- Purpose: holds one of the two bearings of a chain-driven cross shaft on a vehicle's floor plate; the shaft, 25 mm thick, runs on through the block.
- Shaft axis: horizontal, 50.2 mm above the floor's top face.
- Bearing: sealed ball bearing 25 x 47 x 12, pushed in from one side; the block must stop its outer ring from moving on.
- Floor: 4.76 mm steel with two holes for M8 x 20 screws from below, 40 mm apart, square to the shaft and centred under it.
- Load: chain pull of up to 2.3 kN at the bearing, nearly level and in line with the two screws, toward one side or the other depending on the place.
- Speed 188 rpm; dry store.
- Quantity: 600 a year.

The chain tries to tip the block over its foot with 2.3 kN × 50.2 mm = 115 N m. A foot 60 mm wide puts the far screw 50 mm from the tipping edge, so that screw holds 2.3 kN, which is little for an M8. The threads are 18 mm deep, and 15 mm of screw engages, almost twice its diameter, as aluminium needs.

I mill the block from 6061-T6, 16 mm thick. The bearing seat is 47 mm across and 12 mm deep. Behind it a 4 mm lip with a 41 mm opening stops the outer ring and stays clear of the inner one. Beside the seat 6.5 mm of wall remains.

The top corners are cut off by 16 mm, since no load passes there. Seat and lip are cut from one side in one clamping.

CAD program (build123d, mm):

```python
"""Bearing block. The origin lies on the shaft's axis, in the face where the bearing goes in; the shaft runs along Z, Y points up, and the foot stands on the floor at y = -50.24.
FRAME_BOTTOM, FLOOR_TOP and AISLE_SHAFT_Z are heights above the rail on which the vehicle runs."""

import math
from build123d import *

FLOOR_T = 4.76
FRAME_BOTTOM = 35
FLOOR_TOP = FRAME_BOTTOM + FLOOR_T
SHAFT_BEARING = (25, 47, 12)  # 6005
AISLE_SHAFT_Z = 90
BLOCK_W, BLOCK_T, BLOCK_SCREWS = 60, 16, 40
PITCH = {3: 0.5, 4: 0.7, 5: 0.8, 6: 1, 8: 1.25, 10: 1.5, 12: 1.75}
CORE = {3: 2.5, 4: 3.3, 5: 4.2, 6: 5, 8: 6.8, 10: 8.5, 12: 10.2}
LEAD = 0.5  # lead-in chamfer
DOWN = (Align.CENTER, Align.CENTER, Align.MAX)


def frame(z_dir, x_dir, origin=(0, 0, 0)):
    return Plane(origin, x_dir, z_dir).location


def grid(across, along, at=(0, 0)):
    return [(at[0] + i * across / 2, at[1] + j * along / 2) for i in ((-1, 1) if across else (0,)) for j in ((-1, 1) if along else (0,))]


def broken(points):
    """An outline in which a third number chamfers that corner."""
    out = []
    for before, (x, y, *cut), after in zip(points[-1:] + points, points, points[1:] + points[:1]):
        for other in (before, after) if cut else ():
            share = cut[0] / math.dist((x, y), other[:2])
            out.append((x + (other[0] - x) * share, y + (other[1] - y) * share))
        out += [] if cut else [(x, y)]
    return out


def holes(places, d, depth=None, lead=0):
    with Locations(*places):
        Hole(d / 2, depth)
        if lead:
            Cone(d / 2, d / 2 + lead, lead, align=DOWN, mode=Mode.SUBTRACT)


def bored(places, d, depth, bore, deep):
    """Counterbored holes that run down from their places."""
    with Locations(*places):
        Cylinder(d / 2, depth, align=DOWN, mode=Mode.SUBTRACT)
        Cylinder(bore / 2, deep, align=DOWN, mode=Mode.SUBTRACT)


def tap_drill_depth(m, depth):
    return depth + 3 * PITCH[m]


def tapped(places, m, depth):
    """Blind threads that run down from their places."""
    bored(places, CORE[m], tap_drill_depth(m, depth), m, depth)


BEARING_LIP = 41
BLOCK_DROP, BLOCK_THREAD = AISLE_SHAFT_Z - FLOOR_TOP, 18
BLOCK_HOLES = [frame((0, -1, 0), (1, 0, 0), (x, -BLOCK_DROP, -BLOCK_T / 2)) for x, _ in grid(BLOCK_SCREWS, 0)]


def bearing_block_outline():
    with BuildSketch(mode=Mode.PRIVATE) as block:
        Polygon(*broken([(BLOCK_W / 2, -BLOCK_DROP), (BLOCK_W / 2, BLOCK_W / 2, 16), (-BLOCK_W / 2, BLOCK_W / 2, 16), (-BLOCK_W / 2, -BLOCK_DROP)]), align=None)
    return block.sketch


with BuildPart() as block:
    extrude(bearing_block_outline(), amount=BLOCK_T, dir=(0, 0, -1))
    holes([(0, 0)], SHAFT_BEARING[1], SHAFT_BEARING[2], LEAD)
    holes([(0, 0)], BEARING_LIP)
    tapped(BLOCK_HOLES, 8, BLOCK_THREAD)

result = block.part
```
